- Closes the fan end of a small motor and centres its rotor, which has a 0.3 mm air gap. Datum: the frame's end face; plus is toward the fan.
- Frame: bore 110 mm, barrel 115 mm outside, four M5 screws on a 124 mm circle at quarter turns.
- Ball bearing 15 x 35 x 11 mm from -3 to +8 mm. Its outer ring must slide.
- Wave washer, 28 x 34.6 mm and 2 mm high, behind the bearing, pushing with about 100 N.
- Lip seal 15 x 25 x 5 mm between washer and fan.
- The fan's back is at +21 mm.
- A cowl, 135 mm inside, slips over and takes four radial M4 screws at +7 mm, 8.5 degrees round from the frame screws. Cooling air must pass between cowl and shield.
- Hosed down; 20,000 a year.

What matters most is that the bearing stays concentric with the frame, or the 0.3 mm gap closes on one side. The spigot, 109.96 mm, and the 35 mm bearing seat are therefore turned in one chucking. The seat is 13 mm deep: 11 for the bearing and 2 for the washer, which rests on the floor at +10 mm. A 25 mm bore beyond it takes the seal.

Die-cast A380 suits the shape: a dished wall 3 mm thick, with four ribs inside between hub and rim.

The body keeps to the barrel's 115 mm, so a ring 10 mm wide stays open to the air inside the cowl. Only the four screw lugs and the cowl's four tabs cross it. The tabs are turned to 134.6 mm, 0.2 mm a side inside the cowl, and merge with the lugs. The hub ends at +17 mm, 4 mm short of the fan.

CAD program (CadQuery, mm):

```python
"""Rear shield."""

from math import cos, radians, sin, tan
import cadquery as cq

STOCK, DRAFT, PLAY, LOOSE = 0.5, 1.5, 0.02, 0.2  # machining stock, casting draft, play a side on spigots and on drawn or moulded pieces
LEAD_IN = 0.6
LEAD_IN_ANGLE = 30
QUARTERS = (0, 90, 180, 270)


def polar(r, angle):
    return r * cos(radians(angle)), r * sin(radians(angle))


def lead_in(r, mouth, way=1):
    """The cone that leads into a bore, as radius and length from its mouth inward; the bore opens toward way."""
    return [(r + LEAD_IN, mouth), (r, mouth - way * LEAD_IN / tan(radians(LEAD_IN_ANGLE)))]


B6202 = (15, 35, 11)
MOTOR_SEAL = (15, 25, 5)
HALF = 50
MOTOR_Y = 70
FRAME_R = 57.5
STATOR_R = 55
LUG_R = 62
LUG_TIP = 67
LUG_W = 13.5
LUG_L = 8
SHIELD_SCREWS = [polar(LUG_R, a) for a in QUARTERS]
SHIELD_SPIGOT = 3
REAR_SEAT = 10
REAR_END = 17
REAR_BORE = [*lead_in(B6202[1] / 2, -SHIELD_SPIGOT, -1), (B6202[1] / 2, REAR_SEAT), (MOTOR_SEAL[1] / 2, REAR_SEAT), *lead_in(MOTOR_SEAL[1] / 2, REAR_END)[::-1]]
COWL_R = 67.5
COWL_SCREW_Z = 7
COWL_SCREW_TURN = 8.5


def turned(profile, closed=False):
    """Revolves (radius, length) or (radius, length, blend) points about z; an open profile is closed along the axis."""
    points = [p[:2] for p in profile]
    if not closed:
        points += [(0, profile[-1][1]), (0, profile[0][1])]
    section = cq.Sketch().polygon([*points, points[0]])
    for r, length, blend in (p for p in profile if len(p) == 3):
        section = section.reset().vertices(cq.selectors.NearestToPointSelector((r, length, 0))).fillet(blend)
    return cq.Workplane("XZ").placeSketch(section.reset()).revolve(360, (0, 0, 0), (0, 1, 0))


def band(r0, r1, z0, z1):
    """A ring of square section: a collar, or, subtracted, a bore, face or groove."""
    return cq.Workplane("XY", origin=(0, 0, z0)).circle(r1).circle(r0).extrude(z1 - z0)


def shield_ring():
    """The rim of an end shield with its four lugs."""
    return (
        cq.Sketch()
        .rect(2 * LUG_TIP, LUG_W)
        .rect(LUG_W, 2 * LUG_TIP)
        .clean()
        .vertices(">X or <X or >Y or <Y")
        .fillet(3)
        .reset()
        .circle(FRAME_R)
        .clean()
    )


def cowl_screw_planes(z, r):
    """Where the four cowl screws stand, each plane looking outward."""
    return [cq.Plane((*polar(r, a + COWL_SCREW_TURN), z), (0, 0, 1), (*polar(1, a + COWL_SCREW_TURN), 0)) for a in QUARTERS]


def cast_rear_shield():
    # The whole piece lies under the cowl
    shield = cq.Workplane("XY", origin=(0, 0, -STOCK)).placeSketch(shield_ring()).extrude(LUG_L + STOCK, taper=DRAFT)
    bosses = (
        cq.Workplane("XY", origin=(0, 0, -STOCK))
        .polarArray(COWL_R - 9.3, COWL_SCREW_TURN, 360, 4)
        .rect(20, 8)
        .extrude(12, taper=DRAFT)
    )
    shield = (
        shield.union(bosses)
        .union(turned([(STATOR_R + 0.4, -SHIELD_SPIGOT), (STATOR_R + STOCK, -STOCK), (55, LUG_L), (49, 14), (17, 14, 1), (16, REAR_END)]))
        .cut(turned([(21, -SHIELD_SPIGOT), (52.5, -SHIELD_SPIGOT), (52, 6.5, 2), (47.5, 11, 2), (21.6, 11, 1.5)], closed=True))
        .cut(turned([(17.1, -SHIELD_SPIGOT), (16.7, REAR_SEAT - STOCK, 0.8), (12.1, REAR_SEAT - STOCK), (11.9, REAR_END)]))
    )
    flare = 2 * 7.5 * tan(radians(2))
    rib = (
        cq.Workplane("XY", origin=(35, 0, 4))
        .rect(30, 2.5)
        .workplane(offset=7.5)
        .rect(30 + flare, 2.5 + flare)
        .loft(ruled=True)
    )
    for angle in QUARTERS:
        shield = shield.union(rib.rotate((0, 0, 0), (0, 0, 1), angle + 45))
    return shield


shield = (
    cast_rear_shield()
    .cut(band(STATOR_R - PLAY, MOTOR_Y, -HALF, 0))
    .cut(band(COWL_R - LOOSE, MOTOR_Y, 0, HALF))
    .cut(turned(REAR_BORE))
    .cut(cq.Workplane("XY").pushPoints(SHIELD_SCREWS).circle(5.5 / 2).extrude(LUG_L))
)
for plane in cowl_screw_planes(COWL_SCREW_Z, COWL_R):
    shield = shield.cut(cq.Workplane(plane).circle(4 / 2).extrude(-11))

result = shield
```
